Each channel of a 96-channel pipetting head ends in one of these, which carries air to a disposable tip and seals it; at 200 heads a year that makes 19,200. It fits the underside of an aluminium block, at 9 mm pitch, where an M4 thread 7.5 mm deep starts behind a 6.4 × 0.8 mm recess with a 4 × 1 mm O-ring. Measured down from that underside, the tip's rim must come home at 12 mm, its bore narrowing from 5.3 to 4.7 mm over 8 mm; tips may stand 1 mm aside in their rack and are pushed on with up to 10.4 N, and a stripper plate with 6 mm holes slides along the piece, its upper face moving from 2 to 11 mm.

Thread, sealing face and tip seat must share one axis, which makes this a turned part. 303 stainless machines freely and stands alcohol.

- **Flange:** 7.6 mm across and 2 mm thick, it covers the O-ring's recess and squeezes the ring by 0.2 mm. Six flats, 7 mm across, take a thin-walled socket; neighbouring flanges are only 1.4 mm apart.
- **Shank:** a straight 5.5 mm down to 11 mm, so the stripper has 0.25 mm all round over its whole stroke.
- **Tip seat:** it follows the tip's taper but touches on two bands 1 mm wide, with 0.1 mm of relief between them. The lower band seals and the upper one steadies. Narrow bands sink into the plastic at a small force.
- **Nose:** coned to 2.8 mm, it finds a tip standing up to (5.3 − 2.8) / 2 = 1.25 mm aside.
- **Bore:** 1.5 mm over 26 mm, which holds only 46 µL of dead air.

The model, in FreeCAD:

```python
"""Nozzle."""

import math

import FreeCAD as App
import Part
from FreeCAD import Vector

TIP_Z = 243.5
TIP_HUB = 10.5
BLOCK_Z = 266
NOZZLE_THREAD, NOZZLE_FLANGE_D, NOZZLE_FLANGE_H, NOZZLE_D, NOZZLE_BORE = 6, 7.6, 2, 5.5, 1.5
NOZZLE_HEX, NOSE_D, NOSE_L = 7, 2.8, 2.5  # across the flats, and the lead-in, which finds a tip that stands 1.25 aside
TAPER_D1, TAPER_D0, TAPER_L = 5.3, 4.7, 8  # seat of a 300 microlitre tip
NOZZLE_SHOULDER = TIP_Z + TIP_HUB - BLOCK_Z
NOZZLE_END, NOZZLE_RELIEF_D, NOZZLE_RELIEF_W = NOZZLE_SHOULDER - TAPER_L, 3.1, 1.2
BAND_W, BAND_RELIEF = 1, 0.1


def nozzle_seat():
    """Radius and height from the nozzle's end: the lead-in, a band that seals the tip and one that steadies it. So narrow, they sink into the tip's wall."""
    def on_taper(h, under=0):
        return (TAPER_D0 + (TAPER_D1 - TAPER_D0) * h / TAPER_L) / 2 - under, h

    low, high = NOSE_L + BAND_W, TAPER_L - BAND_W
    return [(NOSE_D / 2, 0), on_taper(NOSE_L), on_taper(low), on_taper(low + 0.5, BAND_RELIEF), on_taper(high - 0.5, BAND_RELIEF), on_taper(high), on_taper(TAPER_L),
            (NOZZLE_D / 2, TAPER_L + 1)]


bore, flange, relief = NOZZLE_BORE / 2, NOZZLE_FLANGE_D / 2, NOZZLE_RELIEF_D / 2

# tip seat, shank, sealing flange, relief, M4
profile = [(bore, NOZZLE_END), *[(r, NOZZLE_END + h) for r, h in nozzle_seat()],
           (NOZZLE_D / 2, -NOZZLE_FLANGE_H), (flange, -NOZZLE_FLANGE_H), (flange, 0), (relief, 0), (relief, NOZZLE_RELIEF_W),
           (2, NOZZLE_RELIEF_W), (2, NOZZLE_THREAD - 0.5), (1.5, NOZZLE_THREAD), (bore, NOZZLE_THREAD)]
points = [Vector(r, 0, z) for r, z in profile]
part = Part.Face(Part.makePolygon(points + points[:1])).revolve(Vector(0, 0, 0), Vector(0, 0, 1), 360)

# flats for a thin-walled socket
corner = NOZZLE_HEX / 2 / math.cos(math.radians(30))
points = [Vector(corner * math.cos(math.radians(60 * i)), corner * math.sin(math.radians(60 * i)), -NOZZLE_FLANGE_H) for i in range(6)]
hexagon = Part.Face(Part.makePolygon(points + points[:1])).extrude(Vector(0, 0, NOZZLE_FLANGE_H))
flats = Part.makeCylinder(NOZZLE_FLANGE_D, NOZZLE_FLANGE_H, Vector(0, 0, -NOZZLE_FLANGE_H)).cut(hexagon)

result = part.cut(flats).removeSplitter()
Part.show(result)
```
